The back half of a child's infrared remote; everything else is built up on it.

Datum: centre of the outer back face; y toward the nose, z toward the keys.

- Front half: same 35 × 57 mm round-ended outline, meeting at z = 10.8, ceiling at z = 13.1.
- Three LR44 cells (11.6 × 5.4 mm) lie across at y = −16, z = 7.1, loaded from the back. Spring clips need end walls 1.6 mm thick, 18.6 mm apart, up to z = 12.1.
- Cell door 19.5 × 13 mm, 1.1 mm thick, flush. Its M2 screw enters at y = −5.8 and needs a steel nut and 2 mm of free depth before it.
- Circuit board underside at z = 7.6. Key switches at x = ±6, y = 18.6 are pressed with 1.6 N.
- Three 1.7 × 6 screws join back, board and front at (±8, −5.9) and (0, 11).
- Two 3 mm emitters look out at x = ±6, z = 10.8.
- A thumb slide works at the left edge, y = −0.3 ± 0.75.
- A sliding cover must stop when its lugs' rear ends reach y = −16.7. The lugs run in grooves along the front half's flanks, at x = ±15.3 to ±17.4, and reach down to z = 12.05.

120,000 a year.

Everything here stacks along z, so the part is an open tub from which all features rise or sink in one direction. That makes it a simple ABS moulding without slides. The wall is 1.2 mm and the outer edge is rounded by 2 mm for the hand.

The cell bay is open at the top. The front half's ceiling lies 0.2 mm above the cells and closes it, which saves a roof and some thickness. Round the opening, a ledge takes the door flush.

Three bosses carry the board at z = 7.6. Screws come up through wells in them and clamp board and front together. Two 2 mm posts stand under the key switches, so a press does not bend the board.

The door's nut sits in a tight hexagon above a 3 mm relief, 2 mm deep, where the screw's thread lies free once it is backed out.

The emitters' holes are split at the seam, so the lamps are simply laid in. Two uprights near the flanks stop the cover, and a low ridge on the left edge lies beside the slide.

The model, in build123d:

```python
"""Remote back."""

import functools
import math
from build123d import *

DRAFT = 1
PRESS = 0.985  # the nut's pocket across flats, as a share of the nut that is pressed into it
RELIEF, NUT, NUT_BOSS_D, NUT_POCKET = (3, 2), (4, 1.6), 6.6, 2.4  # the relief across and deep; ISO 4032 M2 across flats and high
CLEAR_D = 2
WELL_D = 3.7
WELL_BOSS_D = 5.8
FLOOR = 1.2
BAY = (12.1, 18.6)
BAY_WALLS = (1.3, 1.6)
CONTACT_RISE = 5
TIP_ROOM = (4.6, 0.6, 2)  # a groove in each end wall takes the contact's lead-in: width, depth, and its end below the cells' axis
DOOR_T = 1.1
DOOR_LEDGE = 0.65
DOOR_TAB_W = 6.4
BOARD_T = 0.8
REMOTE_W = 35
REMOTE_L = 57
REMOTE_END = 9.6
REMOTE_SEAM = 10.8
REMOTE_WALL = 1.2
COVER_TRAVEL = 24
RAIL_X = 16
LUG_Y = (7.3, 15.5)
LIP = 0.8
GROOVE_Z = (11.9, 13.2)
KEY_SWITCH_AT = (6, 18.6)
EMITTER_X = 6
EMITTER_Y = 24.3
SLIDER_Y = -0.3
SLIDER_TRAVEL = 1.5
THUMB_SLIDE = (0.8, 2.4, 5.8)  # how far it stands out, its width, and its flange's length
RIDGE_Y, RIDGE = (-15, -2.6), (0.8, 4)  # beside the slider: height, width
REMOTE_BAY_AT, REMOTE_DOOR_SCREW = (-16, 7.1), (-5.8, 1.6)
REMOTE_SCREWS = [(-8, -5.9), (8, -5.9), (0, 11)]
REMOTE_BOARD_Z = 7.6


def post(x, y, z0, z1, d, draft=DRAFT):
    """A round boss or core pin, d across at z1, that widens by its draft toward z0."""
    plane = Plane((x, y, z0), x_dir=(1, 0, 0), z_dir=(0, 0, z1 - z0))
    grow = abs(z1 - z0) * math.tan(math.radians(draft))
    return Solid.make_cone(d / 2 + grow, d / 2, abs(z1 - z0), plane) if draft else Solid.make_cylinder(d / 2, abs(z1 - z0), plane)


def block(xs, ys, z0, z1, draft=DRAFT):
    """A rib or pocket over xs and ys at z1, that widens by its draft toward z0."""
    (x0, x1), (y0, y1), grow = sorted(xs), sorted(ys), abs(z1 - z0) * math.tan(math.radians(draft))
    low, high = ([(x0 - g, y0 - g, z), (x1 + g, y0 - g, z), (x1 + g, y1 + g, z), (x0 - g, y1 + g, z)] for g, z in ((grow, z0), (0, z1)))
    sides = [[low[k - 1], low[k], high[k], high[k - 1]] for k in range(4)]
    return Solid(Shell([Face(Wire.make_polygon(corners)) for corners in (low, high, *sides)])).fix()


def span(middle, size):
    return middle - size / 2, middle + size / 2


def along_y(x, y0, y1, z, d):
    return Solid.make_cylinder(d / 2, abs(y1 - y0), Plane((x, min(y0, y1), z), x_dir=(0, 0, 1), z_dir=(0, 1, 0)))


def each(solids, mode=Mode.ADD):
    """Adds solids to the open part, or cuts them from it, one by one."""
    for solid in solids:
        add(solid, mode=mode, clean=False)


def nut_pocket(x, y, seat):
    """A tight hexagon for a door's nut, above the relief; seat is the height of the screw's head."""
    floor = seat + FLOOR + RELIEF[1]
    with BuildPart(mode=Mode.PRIVATE) as pocket:
        with BuildSketch(Plane.XY.offset(floor)):
            with Locations((x, y)):
                RegularPolygon(NUT[0] * PRESS / 2, 6, major_radius=False)
        extrude(amount=NUT_POCKET + 0.1)
    return pocket.part


REMOTE_BOARD_TOP = REMOTE_BOARD_Z + BOARD_T
REMOTE_BAY_X, REMOTE_BAY_Y = span(0, BAY[1]), span(REMOTE_BAY_AT[0], BAY[0])
REMOTE_TONGUE_Z = REMOTE_WALL + 0.15


def remote_outline(inset=0.0, z=0.0, size=(REMOTE_W, REMOTE_L, REMOTE_END)):
    """Straight flanks between two round ends."""
    w, l, rise = size[0] / 2 - inset, size[1] / 2 - inset, size[2] - inset * 0.35
    with BuildSketch(Plane.XY.offset(z)) as outline:
        with BuildLine():
            for s in (1, -1):
                ThreePointArc((s * w, s * (l - rise)), (0, s * l), (-s * w, s * (l - rise)))
                Line((-s * w, s * (l - rise)), (-s * w, -s * (l - rise)))
        make_face()
        fillet(outline.vertices(), 5 - inset)
    return outline.sketch.face()


def remote_tub(inset, to_z, edge):
    """From the seam to a floor or roof, with draft and a round edge."""
    with BuildPart() as tub:
        extrude(remote_outline(inset, REMOTE_SEAM), amount=to_z - REMOTE_SEAM, dir=(0, 0, 1), taper=DRAFT)
        fillet(tub.faces().sort_by(Axis.Z)[-1 if to_z > REMOTE_SEAM else 0].edges(), edge)
    return tub.part


def emitter_holes():
    return [along_y(side * EMITTER_X, EMITTER_Y + 1, REMOTE_L, REMOTE_SEAM, 3.3) for side in (-1, 1)]


def remote_back_pockets():
    """What is sunk into the back from outside."""
    (y, seat), tab = REMOTE_DOOR_SCREW, span(0, DOOR_TAB_W + 0.5)
    out = [block(span(0, BAY[1] + 2 * DOOR_LEDGE), span(REMOTE_BAY_AT[0], BAY[0] + 2 * DOOR_LEDGE), -1, DOOR_T),
           block(REMOTE_BAY_X, REMOTE_BAY_Y, -1, REMOTE_BAY_AT[1] + CONTACT_RISE, 0.5),
           block(span(0, BAY[1] + 2 * TIP_ROOM[1]), span(REMOTE_BAY_AT[0], TIP_ROOM[0]), -1, REMOTE_BAY_AT[1] - TIP_ROOM[2], 0.5),
           block(tab, (REMOTE_BAY_Y[1] - 1, y + 3.2), -1, seat + FLOOR), post(0, y, seat, seat + FLOOR + RELIEF[1], RELIEF[0]),
           block(tab, (REMOTE_BAY_Y[0] - BAY_WALLS[0] - 0.15, REMOTE_BAY_Y[0] + 1), -1, REMOTE_TONGUE_Z + DOOR_T + 0.6, 0.5)]
    for x, y in REMOTE_SCREWS:
        out += [post(x, y, -1, REMOTE_BOARD_Z - FLOOR, WELL_D), post(x, y, 0, REMOTE_BOARD_Z, CLEAR_D, 0)]
    return out


def cover_stops(play=0.0):
    end = LUG_Y[0] - COVER_TRAVEL
    return [((side * (RAIL_X - LIP - play), side * (REMOTE_W / 2 - 0.7 + 10 * play)), (end - 2 - play, end + play)) for side in (-1, 1)]


def slider_notch():
    return block((-REMOTE_W, -REMOTE_W / 2 + 2), span(SLIDER_Y, SLIDER_TRAVEL + THUMB_SLIDE[1] + 0.4), REMOTE_SEAM + 1, REMOTE_BOARD_TOP)


@functools.cache
def make_remote_back():
    y, seat = REMOTE_DOOR_SCREW
    with BuildPart() as case:
        add(remote_tub(0, 0, 2))
        add(block((-REMOTE_W / 2 - RIDGE[0] + 0.3, -REMOTE_W / 2 + 0.5), RIDGE_Y, REMOTE_SEAM, REMOTE_SEAM - RIDGE[1], 4))
        add(remote_tub(REMOTE_WALL, REMOTE_WALL, 0.9), mode=Mode.SUBTRACT)
        add(block(span(0, BAY[1] + 2 * BAY_WALLS[1] - 0.06), span(REMOTE_BAY_AT[0], BAY[0] + 2 * BAY_WALLS[0] - 0.2), 0.8,
                  REMOTE_BAY_AT[1] + CONTACT_RISE, 0.5))
        each([block(span(0, DOOR_TAB_W + 3), (REMOTE_BAY_Y[1], y + 4.4), 0.8, seat + 2 * FLOOR), post(0, y, 0.8, seat + FLOOR + RELIEF[1] + NUT_POCKET, NUT_BOSS_D)])
        each(post(*at, 0.8, REMOTE_BOARD_Z, WELL_BOSS_D) for at in REMOTE_SCREWS)
        each(post(side * KEY_SWITCH_AT[0], KEY_SWITCH_AT[1], 0.8, REMOTE_BOARD_Z, 2) for side in (-1, 1))  # under the keys
        for xs, ys in cover_stops():
            each([block(xs, ys, 0.8, REMOTE_SEAM, 0.5) & remote_tub(REMOTE_WALL / 2, REMOTE_WALL / 2, 1.4), block(xs, ys, REMOTE_SEAM, GROOVE_Z[1] - 0.3, 0)])
        each([*remote_back_pockets(), nut_pocket(0, y, seat), *emitter_holes(), slider_notch()], Mode.SUBTRACT)
    return case.part


result = make_remote_back()
```
